Cover for a motor controller on a drone's arm. Datum: the middle of the metal base's underside; x toward the motor, z up.

- The base is 122 x 42 x 7 mm with 7.2 mm corners, and has M2.5 threads in both long sides at x −42 and 14, z 3.8.
- A connector block, 41.5 mm wide, has M2.5 threads in both sides at x 26, z 18.
- Capacitors reach z 23.4; the motor's plug reaches z 23. The electronics are potted; the plug is not sealed.
- Three motor leads leave at the +x end through a 3 mm rubber seal stuck on the base. It stands from z 0.5 to 16.3, is 20.6 mm wide at its foot and 18.6 at its top, and wants 0.3 mm of squeeze at its sides and top.

The lid comes off for motor changes. Power parts inside may burn, so the material must not feed a flame. It is hosed down daily. 1,200 a year.

PC-ABS in a V0 grade answers the flame demand and stands knocks. The grade must be rated V0 at 1.4 mm or less, the lid's thinnest wall; many are rated so only from 1.5 mm. The number justifies a small injection mould.

The box is 126 x 46 x 28 mm with 1.8 mm walls, which leaves 0.2 mm round the base at the lid's lower edge, and 0.09 mm at the base's top, as the walls lean in. Its roof inside lies at z 26.2, 2.8 mm above the capacitors. The sides have 1° of draft, and a 6 mm bevel runs round the top. The lower edge stops at z 0.5, so the lid never stands on what lies under the base. The gap round the base is not sealed, and a jet from below can wet the inside. The potted electronics bear that, but the motor's plug is open, and the shut box hardly dries through so narrow a gap: fill the plug's sockets with silicone grease each time before it is pushed in, and unplug the battery before hosing.

The notch for the leads reaches up to z 16 and tapers from 20 to 18 mm. Pushed down, it closes on the rubber like a wedge and gives the 0.3 mm of squeeze.

All six screw holes, 2.8 mm, are drilled after moulding, which spares the mould side slides for them. The top has a panel 0.4 mm deep, where the roof is still 1.4 mm thick, and a row of dashes along the bevel.

The model, in FreeCAD:

```python
"""Controller lid."""

import math
import FreeCAD as App
import Part
from FreeCAD import Vector

SIDES = (-1, 1)
CLEAR = {2.5: 2.8, 3: 3.2, 4: 4.3, 5: 5.5}  # clearance hole for each screw


def tan(degrees):
    return math.tan(math.radians(degrees))


ESC_L = 126
ESC_W = 46
ESC_H = 28
ESC_CORNER = 9
ESC_WALL, ESC_DRAFT, ESC_BEVEL, ESC_SKIRT = 1.8, 1, 6, 0.5
LID_SCREW_XS = (-42, 14)
LID_SCREW_Z = 3.8
LID_HIGH_SCREW = (26, 18)
LID_RECESS, LID_PANEL, LID_PANEL_X, LID_DASH, LID_DASH_XS = 0.4, (40, 28), 30, (16, 2.6), (-44, -22, 0)
PHASE_GAP_W = 18
PHASE_GAP_H = 16


def drill(part, at, along, d, depth):
    """The part with a hole from a point."""
    return part.cut(Part.makeCylinder(d / 2, depth, at, along))


def flat(points):
    """A face through corner points."""
    return Part.Face(Part.makePolygon([*points, points[0]]))


def rectangle(length, width, center):
    """A level rectangle, as a wire."""
    x, y = length / 2, width / 2
    corners = [center + Vector(*p, 0) for p in ((x, y), (-x, y), (-x, -y), (x, -y))]
    return Part.makePolygon([*corners, corners[0]])


def rounded_rectangle(length, width, radius, center):
    """A level rectangle with round corners, as a wire."""
    x, y = length / 2 - radius, width / 2 - radius
    arcs = [
        Part.makeCircle(radius, center + Vector(*p, 0), Vector(0, 0, 1), start, start + 90)
        for p, start in (((x, y), 0), ((-x, y), 90), ((-x, -y), 180), ((x, -y), 270))
    ]
    edges = []
    for arc, following in zip(arcs, arcs[1:] + arcs[:1]):
        start = arc.valueAt(arc.LastParameter)
        end = following.valueAt(following.FirstParameter)
        edges += [arc, Part.makeLine(start, end)]
    return Part.Wire(edges)


def lid_body(wall, below=0.0):
    """The lid as a solid, smaller all round by the wall."""
    shoulder, top = ESC_H - ESC_BEVEL - wall * tan(22.5), ESC_H - wall
    lean = (shoulder - ESC_SKIRT) * tan(ESC_DRAFT)
    sections = []
    for z, inset in ((ESC_SKIRT - below, wall - below * tan(ESC_DRAFT)), (shoulder, wall + lean), (top, wall + lean + top - shoulder)):
        sections.append(rounded_rectangle(ESC_L - 2 * inset, ESC_W - 2 * inset, max(ESC_CORNER - inset, 1.5), Vector(0, 0, z)))
    return Part.makeLoft(sections, True, True)


def phase_gap(grown=0.0):
    """Corners of the lid's notch, seen along the arm."""
    half = PHASE_GAP_W / 2 + grown
    return [(-half - 1, ESC_SKIRT), (half + 1, ESC_SKIRT), (half, PHASE_GAP_H + grown), (-half, PHASE_GAP_H + grown)]


def lid_recesses():
    """A panel in the top, and dashes along the bevel."""
    bevel = ESC_BEVEL / 2 + ESC_H * tan(ESC_DRAFT)
    high, depth = ESC_H + 1, ESC_BEVEL + 1
    inset = depth * tan(3)

    length, width = LID_PANEL
    panel = Part.makeLoft([
        rounded_rectangle(length - 2 * inset, width - 2 * inset, 2 - inset, Vector(LID_PANEL_X, 0, high - depth)),
        rounded_rectangle(length, width, 2, Vector(LID_PANEL_X, 0, high)),
    ], True, True)

    length, width = LID_DASH
    places = [(x, s * (ESC_W / 2 - bevel), length, width) for x in LID_DASH_XS for s in SIDES]
    places.append((bevel - ESC_L / 2, 0, width, length))
    dashes = [
        Part.makeLoft([
            rectangle(dx - 2 * inset, dy - 2 * inset, Vector(x, y, high - depth)),
            rectangle(dx, dy, Vector(x, y, high)),
        ], True, True)
        for x, y, dx, dy in places
    ]
    return panel.multiFuse(dashes).cut(lid_body(LID_RECESS))


def make_lid_moulding():
    lid = lid_body(0).cut(lid_body(ESC_WALL, 1))
    lid = lid.cut(lid_recesses())
    notch = flat([Vector(ESC_L / 2 - 2 * ESC_WALL, y, z) for y, z in phase_gap()])
    return lid.cut(notch.extrude(Vector(4 * ESC_WALL, 0, 0)))


LID_SCREWS = [*((x, LID_SCREW_Z) for x in LID_SCREW_XS), LID_HIGH_SCREW]

lid = make_lid_moulding()
for x, z in LID_SCREWS:
    lid = drill(lid, Vector(x, -ESC_W, z), Vector(0, 1, 0), CLEAR[2.5], 2 * ESC_W)

result = lid
Part.show(result)
```
